A pot carrier hangs from the tip of a robot's lifting lever, and this part joins the block at the tip to the hoop that holds the pot. With heights from the lever's tip pivot, the block's flat outer face is 10 mm wide and runs from 14 mm above to 30 mm below, with M3 threads at +8 and -24 mm; the hoop is held by two M3 bolts through 6 mm spacers at -224 and -242 mm. Pot and hoop weigh 0.38 kg together and hang about 90 mm outboard, the part stays upright while it moves up and down, and only one is needed a year.

The load hangs to one side, so the part is bent evenly along its length by 0.38 × 9.81 × 90 = 340 N mm. A flat bar of 6061, 10 x 5 mm, is enough, sawn to length, filed round at the corners and drilled at marked centres; a single part does not repay a jig.

At a 3.4 mm hole the section is 6.6 x 5 mm, and the stress is 340 / 27.5 = 12 MPa. Stiffness matters more: over the 200 mm between block and hoop the bar bends by about 340 × 200² / (2 × 69,000 × 104) = 1 mm, which does not disturb a pot.

The width of 10 mm matches the block. The top ends level with the block, 14 mm above the pivot, and the bottom lies 250 mm below it, 8 mm past the last hole. Four 3.4 mm holes pass the M3 screws, and the corners are rounded to 2 mm.

The part in FreeCAD (millimetres):

```python
"""Right hanger. x runs up from the height of the lever's tip pivot."""

import FreeCAD as App
import Part
from FreeCAD import Vector

HOLE_M3 = 3.4
CORNER = 2
BAR_T = 5
TIP_UP = 14
TIP_SCREWS = (8, -24)
HANGER_W, HANGER_UP, HANGER_DOWN = 10, {-1: 40, 1: TIP_UP}, 250
HOOP_DROP = 238
HOOP_SCREWS = (14, -4)
HANGER_HOLES = [*TIP_SCREWS, *[z - HOOP_DROP for z in HOOP_SCREWS]]
side = 1

bar = Part.makeBox(HANGER_UP[side] + HANGER_DOWN, HANGER_W, BAR_T,
                   Vector(-HANGER_DOWN, -HANGER_W / 2, 0))
bar = bar.makeFillet(CORNER, [e for e in bar.Edges if e.BoundBox.ZLength > BAR_T / 2])
for x in HANGER_HOLES:
    bar = bar.cut(Part.makeCylinder(HOLE_M3 / 2, BAR_T + 2, Vector(x, 0, -1)))

result = bar
Part.show(result)
```
